In a robot's elbow, a belt pulley must turn the hollow input of a reducer some way in front of it, with the wrist cables passing through the middle. Distances run forward from the front face of the rear bearing.

- Bearing: 30 × 42 × 7 mm. It only steadies: 0.5 mm of end room on either side, since the reducer fixes the position. In front of it is a 38 mm hole.
- Pulley: 30 mm bore, 15 mm long, behind the bearing, held by a set screw.
- A fixed plate stands 25 mm behind the datum.
- Reducer input: a 38 mm hollow shaft, whose end lies at 218 mm. 37 mm of it is free to grip, and the first 15 mm has a flat. The casting round it has a 60 mm hole.
- A 24 mm cable liner runs through, turning at another speed.
- About 3 N m at 2,070 rpm, reversing.
- 300 a year.

Room decides this part, not strength: 3 N m gives little over 1 MPa even in its thinnest length, 30/26 mm. I turn it from hollow C45 bar, which saves boring 257.5 mm out of the solid.

The 26 mm bore clears the liner by 1 mm all round. Outside, the rear end is 30 mm for bearing and pulley. It steps up to 33 mm half a millimetre in front of the bearing, which gives the end room on that side, and still passes the 38 mm hole.

The front end widens to 50 mm with a 38 mm socket, 16 mm deep, that slips over the reducer's shaft. An M5 set screw through its 6 mm wall bears on the shaft's flat. At the rear, a flat 0.5 mm deep takes the pulley's screw, so that its burr can't jam the pulley. The tube ends 1.5 mm short of the fixed plate.

The model, in CadQuery:

```python
"""Drive tube. It lies along z, which points forward; the front face of the rear bearing is at z = -98."""

import cadquery as cq

LEAD = 0.5  # lead-in chamfers

PULLEY_WIDTH, PULLEY_BOSS = 13, 2
J4_PULLEY_BORE = 30
J4_PULLEY_BOSS = 33  # faces a bearing's inner ring
ELBOW_REAR = -95
J4_SHAFT = 38
DRIVE_BORE = 26
J4_PLATE_THICK = 10
DRIVE_FLOAT = 0.5  # end room on either side of the drive tube's bearing, in which it slides: the reducer locates the tube
J4_PULLEY_X = ELBOW_REAR - J4_PLATE_THICK - DRIVE_FLOAT - PULLEY_BOSS
FLAT = 0.5  # depth of the flats that carry torque
DRIVE_SCREW_X = 128

START = J4_PULLEY_X - PULLEY_WIDTH - 1
SHOULDER = ELBOW_REAR - 3 + DRIVE_FLOAT
HEAD, SOCKET, END = 112, 120, 136

# Radii of the outside and of the bore, from the rear to the front
r_rear, r_middle, r_head = J4_PULLEY_BORE / 2, J4_PULLEY_BOSS / 2, (J4_SHAFT + 12) / 2
r_bore, r_socket = DRIVE_BORE / 2, J4_SHAFT / 2

profile = [
    # outside
    (r_rear - LEAD, START),
    (r_rear, START + LEAD),
    (r_rear, SHOULDER),
    (r_middle - LEAD, SHOULDER),
    (r_middle, SHOULDER + LEAD),
    (r_middle, HEAD),
    (r_head - LEAD, HEAD),
    (r_head, HEAD + LEAD),
    (r_head, END - LEAD),
    (r_head - LEAD, END),
    # bore
    (r_socket + LEAD, END),
    (r_socket, END - LEAD),
    (r_socket, SOCKET),
    (r_bore + LEAD, SOCKET),
    (r_bore, SOCKET - LEAD),
    (r_bore, START + LEAD),
    (r_bore + LEAD, START),
]
tube = cq.Workplane("XZ").polyline(profile).close().revolve(360, (0, 0), (0, 1))

# A flat on a shaft, toward +x.
flat = (
    cq.Workplane("XY")
    .box(r_rear + FLAT, J4_PULLEY_BORE, J4_PULLEY_X - 2 - START, centered=(False, True, False))
    .translate((r_rear - FLAT, 0, START))
)

screw_hole = cq.Workplane("YZ", origin=(0, 0, DRIVE_SCREW_X)).circle(5 / 2).extrude(30)

result = tube.cut(flat).cut(screw_hole)
```
